This board parts the front and rear rows of bays in a desk tray. Take x from the tray's middle and heights from the board's foot, which stands in a floor channel 5.2 mm wide and 1.5 deep.

What it meets:

- End walls with inner faces at x = ±126. Each has two mortises, 5.2 wide, 11 high and 3 deep, centred 18.5 and 35.8 up.
- The tray's rim, 43.5 up, with which it is level.
- A lift-out pencil holder. Its lip, 48 wide and 4 thick, lies across the board's full thickness, centred at x = -59.5 with its top at rim level. It needs 0.5 mm of play at the sides and beneath.
- A lower divider, 5 thick and 29.5 high, centred at x = 59. Its end reaches 2.2 mm into the rear face, and this board is lowered over it.

A hand pressing on the floor may put 100 N on it. Heated rooms; 500 a year.

A 5 mm cherry strip fits the floor channel with 0.2 mm to spare. Its grain runs lengthwise, so its length stays put through the seasons. It is sawn to length, then routed lying flat.

Each end has two stub tenons, 2.7 mm long, so they never bottom in the mortises. They are 7.5 mm high with 1.1 mm root radii, and the board's end covers the mortise above and below.

The notch for the holder's lip is 49 mm wide and 4.5 deep. In the rear face, a housing 5.2 wide and 2.5 deep takes the lower divider. It is open at the foot, so the board can drop over that divider, and stops 30.1 mm up, 0.6 above the divider's top.

At this housing 100 N gives 100 × 67 × 185 / 252 = 4,900 N·mm on about 930 mm³, or 5.3 MPa, far below cherry's 85. All four long edges are rounded by 1 mm; the lower ones lead into the floor.

The model, in CadQuery:

```python
"""Long divider."""

import math

import cadquery as cq

LENGTH = 262
HEIGHT = 50
BOARD = 5  # walls and dividers
EASE = 1  # inner edges that a hand meets
INNER_X = LENGTH / 2 - BOARD
SLOT = 2
SLOT_PITCH = (HEIGHT + SLOT) / 3
SLOT_CORNER = 0.5  # the square corners of slots and notches keep the cutter's radius
FIT, END_PLAY = 0.2, 0.3  # a sawn end never bottoms
DEPTH, HOUSING = BOARD / 2, BOARD + FIT
CORNER = EASE + FIT / 2  # radius in the routed corners
LIP = 4  # wood under the groove that holds the floor in the tray's walls
FLOOR_WEB = 2.5  # under the housings; gauged from the underside, it sets the dividers' height
FOOT = LIP + FLOOR_WEB  # where the dividers stand
MORTISE_DEPTH, MORTISE_HEIGHT = 3, 11
TENON_LENGTH, TENON_HEIGHT, LEAD_IN = MORTISE_DEPTH - END_PLAY, 7.5, 0.5
TENON_Z = (LIP + MORTISE_HEIGHT / 2, HEIGHT / 2, HEIGHT / 2 + SLOT_PITCH)
DIVIDER_HEIGHT = HEIGHT - FOOT
DIVIDER_TENON_Z = [z - FOOT for z in TENON_Z[1:]]
HOLDER_X, HOLDER_PLAY = -59.5, 0.5
PLATE_LIP = 4
PLATE_WIDTH = 48
NOTCH, NOTCH_DEPTH = PLATE_WIDTH + 2 * HOLDER_PLAY, PLATE_LIP + HOLDER_PLAY
LOW_RIM = 36  # top of the lower dividers, above the desk
LOW_HEIGHT = LOW_RIM - FOOT
LOW_TOP = LOW_HEIGHT + 0.6  # end of the pad divider's housing
PAD_BAY = 92  # takes a 90 mm note pad, and leaves a finger's room beside a 76 mm one
PAD_X = HOLDER_X + PLATE_WIDTH / 2 + PAD_BAY + BOARD / 2


def tenons(shoulder, heights, thickness):
    """Stub tenons at a board's +x end, with round roots and a lead-in."""
    half = TENON_HEIGHT / 2
    bend = CORNER * (1 - math.sqrt(0.5))  # middle of a root's arc
    stubs = cq.Workplane("XZ")
    for z in heights:
        stubs = (
            stubs.moveTo(shoulder, z - half - CORNER)
            .threePointArc((shoulder + bend, z - half - bend), (shoulder + CORNER, z - half))
            .lineTo(shoulder + TENON_LENGTH, z - half)
            .lineTo(shoulder + TENON_LENGTH, z + half)
            .lineTo(shoulder + CORNER, z + half)
            .threePointArc((shoulder + bend, z + half + bend), (shoulder, z + half + CORNER))
            .close()
        )
    return stubs.extrude(-thickness).edges(">X").edges(">Y").chamfer(LEAD_IN)


def eased_strip(start, end, height):
    """A divider's strip; its eased lower edges lead it into the floor's housing."""
    return (
        cq.Workplane("YZ", origin=(start, 0, 0))
        .rect(BOARD, height, centered=False)
        .extrude(end - start)
        .edges("|X")
        .fillet(EASE)
    )


# notch for a lip of the pencil plate
notch = (
    cq.Workplane("XZ", origin=(HOLDER_X, 0, DIVIDER_HEIGHT))
    .rect(NOTCH, 2 * NOTCH_DEPTH)
    .extrude(-BOARD)
    .edges("|Y")
    .fillet(SLOT_CORNER)
)

# housing for the pad divider
housing = (
    cq.Workplane("XZ", origin=(PAD_X, BOARD, 0))
    .rect(HOUSING, 2 * LOW_TOP)
    .extrude(DEPTH)
    .edges("|Y")
    .fillet(CORNER)
)

end_tenons = tenons(INNER_X, DIVIDER_TENON_Z, BOARD)

result = (
    eased_strip(-INNER_X, INNER_X, DIVIDER_HEIGHT)
    .union(end_tenons)
    .union(end_tenons.mirror("YZ"))
    .cut(notch)
    .cut(housing)
)
```
